A used pipette tip is shoved off by this sleeve, which slides 10 mm down over the instrument's snout. Heights are from the handle's lower face, against which the sleeve rests under a 2 N spring. The snout is an 11 mm hexagon down to −7.5 mm, then narrows to Ø6.6 mm at −15 mm and Ø5.45 mm at −71.5 mm. The tip's rim, Ø6.8 mm outside and Ø5.2 mm inside, waits at −74.5 mm. Up to 25 N arrives off-centre, through two feet between 10.9 and 13.7 mm from the axis, whose undersides are at about 2 mm. The feet end in hooks that face each other 5.9 mm apart, with upper faces at 4.1 to 4.3 mm; they should carry the sleeve back up. The feet, 10.2 mm wide overall, run in a slot that is open at the handle's lower face: 8.4 mm wide out to 10.75 mm from the axis, and 10.7 mm wide from there to 15.4 mm. Inside the handle a Ø19.2 mm flange, centred on the axis, stands from 0.3 to 2 mm. The lower part enters tubes of 12 mm bore. It comes off for steam at 121 °C. Plan for 50,000 a year.

The slim part is a tube of Ø7.6 to 8.7 with walls near 0.9 mm, which fits the 12 mm tubes. It ends at −73.2 mm, so 1.3 mm of free travel comes before the tip. Its Ø5.85 bore clears the snout and still covers a ring of the tip's rim: 25 N on 9.4 mm² is 2.7 MPa.

Above −17 mm the tube opens into an oval head round the hexagon. A ledge on it, at 1.6 mm, takes the feet. The load sits about 12 mm off the axis, and the long tube turns that moment into only some 5 N of side force at each end.

An arrowhead on a 2 mm web stands on the ledge, and the hooks catch under its sloped barbs. Slopes behind it and a chamfered mouth lead the sleeve home when it returns a little askew.

PP stands the steam; the latch asks no flexing of it, since the hooks spread round the arrowhead. The sleeve must also pull off for the steam, and undersides that fell outward by even 15° would draw the hooks in and lock them. So the barbs' undersides rise outward at 45°, from 4.1 mm at the hooks' tips to 4.8 mm at the barbs' edges. A pull then spreads each hook the 0.7 mm it needs, once the feet are pressed out below the handle; in the slot they have only 0.3 mm a side, which keeps the latch shut. On the way back the hooks lift little more than the sleeve's own 2 g, which does not spread them. At rest the spring's 2 N pulls through them and presses each outward with up to 1 N; the slot stops them after 0.3 mm, so 0.4 mm of the 0.7 mm still holds. The designer of the feet is asked to give the hooks' upper faces the same slope: 4.1 mm at the tips, rising outward at 45°. The mould parts at the head's rim, and one slide forms the pockets under the arrowhead.

The model, in build123d:

```python
"""Ejector collar."""

from math import radians, tan
from build123d import *

DRAFT = 0.009  # half a degree a side
PLAY = 0.1
DOWN = (Align.CENTER, Align.CENTER, Align.MAX)
COLLAR_L, COLLAR_D, COLLAR_BORE, COLLAR_WALL = 73.2, (7.6, 8.7), 5.85, 1.15
FUNNEL_H, BELL_X, BELL = (-17, -11), 1.8, (9.5, 8.3)  # the collar's oval head: centre and half axes
LEDGE_H, LEDGE_X, LEDGE_W = 1.6, 15, 3.9
ARROW_X, ARROW_W, ARROW_WEB, ARROW_L = (9.7, 10.8, 13.7), 3.65, 2, 3  # back plate and arrowhead on the ledge
ARROW_LEAD, MOUTH_LEAD_R, MOUTH_LEAD_L = 0.7, (6.3, 6.9), 1.2  # lead-ins: on its way back the collar passes the flange in the handle and the snout's hexagon
BARB_H = 4.1
BARB = 0.7
BARB_SLOPE = tan(radians(45))  # the barbs' undersides rise outward, so that a pull spreads the hooks


def turned(*points):
    """A solid of revolution about z, from (radius, height) points; a third number rounds that corner."""
    half = Face(Wire.make_polygon([(r, 0, z) for r, z, *_ in points]))
    for r, z, corner in (point for point in points if len(point) == 3):
        half = half.fillet_2d(corner, half.vertices().sort_by_distance((r, 0, z))[:1])
    return Solid.revolve(half, 360, Axis.Z)


def barb_h(y):
    return BARB_H + BARB_SLOPE * (y - (ARROW_W - BARB))


def collar_body(wall=0.0):
    """The collar's tube, funnel and oval head; with a wall, the room inside."""
    lift = wall / 2
    neck_r = (COLLAR_BORE / 2 + DRAFT * (COLLAR_L + FUNNEL_H[0] + lift)) if wall else COLLAR_D[1] / 2
    with BuildPart() as body:
        with BuildSketch(Plane.XY.offset(FUNNEL_H[0] + lift)):
            Circle(neck_r)
        for h in (FUNNEL_H[1] + lift, 2 * wall):
            with BuildSketch(Plane.XY.offset(h)), Locations((BELL_X, 0)):
                Ellipse(*(axis - wall + 2 * DRAFT * h for axis in BELL))
        loft(ruled=True)
        end = [(COLLAR_BORE / 2, -COLLAR_L)] if wall else [(COLLAR_D[0] / 2 - 0.2, -COLLAR_L), (COLLAR_D[0] / 2, 1.5 - COLLAR_L)]
        add(turned((0, -COLLAR_L), *end, (neck_r, FUNNEL_H[0] + lift), (0, FUNNEL_H[0] + lift)))
        if wall:  # the mouth has a lead-in, and the wall is thickened under the ledge
            Cone(*MOUTH_LEAD_R, MOUTH_LEAD_L, align=DOWN)
            split(bisect_by=Plane((ARROW_X[0], 0, LEDGE_H), z_dir=(-1, 0, 2 * DRAFT)))
    return body.part


def latch_pockets():
    """The room for the feet's hooks, on both sides of the web under the arrowhead."""
    web, out = ARROW_WEB / 2, LEDGE_W + 0.5
    with BuildPart() as room:
        with BuildSketch(Plane.YZ.offset(ARROW_X[1])):
            Polygon((web, 0), (out, 0), (out, barb_h(out)), (web, barb_h(web)), align=None)
            mirror(about=Plane.YZ)
        extrude(amount=20)
    return room.part


(back, plate, front), top = ARROW_X, BARB_H + ARROW_L
with BuildPart() as arrow:
    with BuildSketch(Plane.XZ):
        Polygon((back - 2 * DRAFT * LEDGE_H, 0), (front + PLAY, 0), (front, top), (back + ARROW_LEAD, top),
                (back + 2 * DRAFT * (BARB_H - LEDGE_H), BARB_H), align=None)
    extrude(amount=LEDGE_W, both=True)
    with BuildSketch(Plane.YZ):  # the back plate widens to the ledge, and leads it into the handle's slot
        Polygon((0, 0), (LEDGE_W, 0), (LEDGE_W, LEDGE_H), (ARROW_W, BARB_H), (ARROW_W, BARB_H + 0.8), (ARROW_W - BARB - 0.4, top), (0, top), align=None)
        mirror(about=Plane.YZ)
    extrude(amount=LEDGE_X, mode=Mode.INTERSECT)
    add(latch_pockets(), mode=Mode.SUBTRACT)
with BuildPart() as collar:
    add(collar_body())
    with BuildSketch(Plane.XZ):  # ledge that the feet bear on
        Polygon((back - PLAY, LEDGE_H - 2), (LEDGE_X, LEDGE_H - 2), (LEDGE_X, LEDGE_H - PLAY), (plate, LEDGE_H), (back, LEDGE_H), align=None)
    extrude(amount=LEDGE_W, both=True)
    add(collar_body(COLLAR_WALL), mode=Mode.SUBTRACT)
    add(arrow.part)

result = collar.part
```
